A tugger's two front casters each need a bracket that hangs them below the deck. Sizes are in mm: x rearward from the drive axle, y from the bracket's middle, z from the deck's top.

1. Deck: underside at z -4; M6 screws come from above at x -320 and -296, y ±24.
2. Caster: top plate 72 square and 3 thick, seated at z -75 and centred at x -388, with four M6 on a 56 square, screwed from below. Its wheel trails 36 in any direction.
3. Load: 300 N upward on one wheel, when the whole nose stands on it.
4. Keep clear of the bumper: its parts fill the space back to x -345 and down to z -43, and a 3 mm plate under the deck reaches x -340.
5. Dry indoor floors; 80 a year.

The bumper occupies the space straight above the caster, so the bracket must reach the deck behind it. A Z of 6 mm S235 does this with two bends: a lower flat under the bumper, an upright web at x -344 to -338, and an upper flat under the deck.

With the wheel trailing forward, the load stands 83 mm ahead of the web. That is 300 x 83 = 25 N m on a section 76 x 6, or 55 MPa, well below 235.

The thickness also gives M6 screws one full diameter of thread in both flats, so no nuts are needed where a spanner would not reach. The lower bend starts at x -352, exactly where the caster's plate ends, so that the plate seats flat. The upper bend's 14 mm outer radius curves clear of the plate that reaches x -340. The holes at x -360 and -320 have their centres only 8 and 10 mm from a bend, and bending would pull them out of round. These four are therefore drilled after bending; then all eight are tapped, and the bracket is zinc plated.

The part in build123d (millimetres):

```python
"""Caster stool."""

import math
from build123d import *

SIDES = (-1, 1)  # left, right
DECK_Z = 185
DECK_T = 4
CASTER_AT = (-388, 85)
FRONT_CASTER = dict(height=110, plate=72, pitch=56, race=56, trail=36, wheel=75, tread=28)
STOOL_T, STOOL_R, STOOL_W, STOOL_WEB_X, STOOL_REAR = 6, 8, 76, -338, -284
STOOL_SCREWS = [(x, s * 24) for x in (-320, -296) for s in SIDES]


def square(pitch, x=0, y=0):
    return [(x + i * pitch / 2, y + j * pitch / 2) for i in SIDES for j in SIDES]


CUT = Mode.SUBTRACT
AXES = {"x": (1, 0, 0), "y": (0, 1, 0), "z": (0, 0, 1)}


def workplane(axis, at):
    return {"x": Plane.YZ.offset(at), "y": Plane.XZ.offset(-at), "z": Plane.XY.offset(at)}[axis]


def outline(points):
    """A sketch through the corners (u, v) or (u, v, radius)."""
    corners = [Vector(p[0], p[1]) for p in points]
    runs = []
    for k, (point, here) in enumerate(zip(points, corners)):
        radius = point[2] if len(point) > 2 else 0
        back, on = (corners[k - 1] - here).normalized(), (corners[(k + 1) % len(corners)] - here).normalized()
        half = math.radians(back.get_angle(on)) / 2
        if radius:
            reach = radius / math.tan(half)
            runs.append((here + back * reach, here + (back + on).normalized() * (radius / math.sin(half) - radius), here + on * reach))
        else:
            runs.append((here,))
    with BuildSketch() as sketch:
        with BuildLine():
            for run, following in zip(runs, runs[1:] + runs[:1]):
                if len(run) == 3:
                    ThreePointArc(*run)
                if (run[-1] - following[0]).length > 1e-6:
                    Line(run[-1], following[0])
        make_face()
    return sketch.sketch


def rect(u0, u1, v0, v1, r=0):
    return [(u0, v0, r), (u1, v0, r), (u1, v1, r), (u0, v1, r)]


def mirrored_v(half):
    """A whole outline from its half at positive v."""
    return half + [(p[0], -p[1], *p[2:]) for p in reversed(half) if p[1]]


def pad(axis, start, end, points, mode=Mode.ADD):
    extrude(workplane(axis, min(start, end)) * outline(points), amount=abs(end - start), dir=AXES[axis], mode=mode)


def bosses(axis, start, end, d, points=((0, 0),), mode=Mode.ADD):
    with BuildSketch() as sketch:
        with Locations(*[tuple(p) for p in points]):
            Circle(d / 2)
    extrude(workplane(axis, min(start, end)) * sketch.sketch, amount=abs(end - start), dir=AXES[axis], mode=mode)


def holes(axis, start, end, d, points=((0, 0),)):
    bosses(axis, start, end, d, points, CUT)


def fold(axis, start, end, corner, legs, t, r=None):
    """A square bend with an inner radius of r, or of one thickness. Its outer faces meet in corner, and its legs run toward the signs in legs."""
    b = (r or t) + t
    with BuildSketch() as sketch:
        with Locations((corner[0] + legs[0] * b, corner[1] + legs[1] * b)):
            Circle(b)
            Circle(b - t, mode=CUT)
        with Locations((corner[0] + legs[0] * b / 2, corner[1] + legs[1] * b / 2)):
            Rectangle(b, b, mode=Mode.INTERSECT)
    extrude(workplane(axis, min(start, end)) * sketch.sketch, amount=abs(end - start), dir=AXES[axis])


t, b, half, foot = STOOL_T, STOOL_T + STOOL_R, STOOL_W / 2, FRONT_CASTER["height"] - DECK_Z
with BuildPart() as stool:
    pad("z", foot, foot + t, mirrored_v([(CASTER_AT[0] - half, half, 5), (STOOL_WEB_X - b, half)]))
    fold("y", -half, half, (STOOL_WEB_X, foot), (-1, 1), t, STOOL_R)
    pad("x", STOOL_WEB_X - t, STOOL_WEB_X, rect(-half, half, foot + b, -DECK_T - b))
    fold("y", -half, half, (STOOL_WEB_X - t, -DECK_T), (1, -1), t, STOOL_R)
    pad("z", -DECK_T - t, -DECK_T, mirrored_v([(STOOL_WEB_X - t + b, half), (STOOL_REAR, half, 5)]))
    holes("z", foot, foot + t, 6, square(FRONT_CASTER["pitch"], CASTER_AT[0]))
    holes("z", -DECK_T - t, -DECK_T, 6, STOOL_SCREWS)

result = stool.part
```
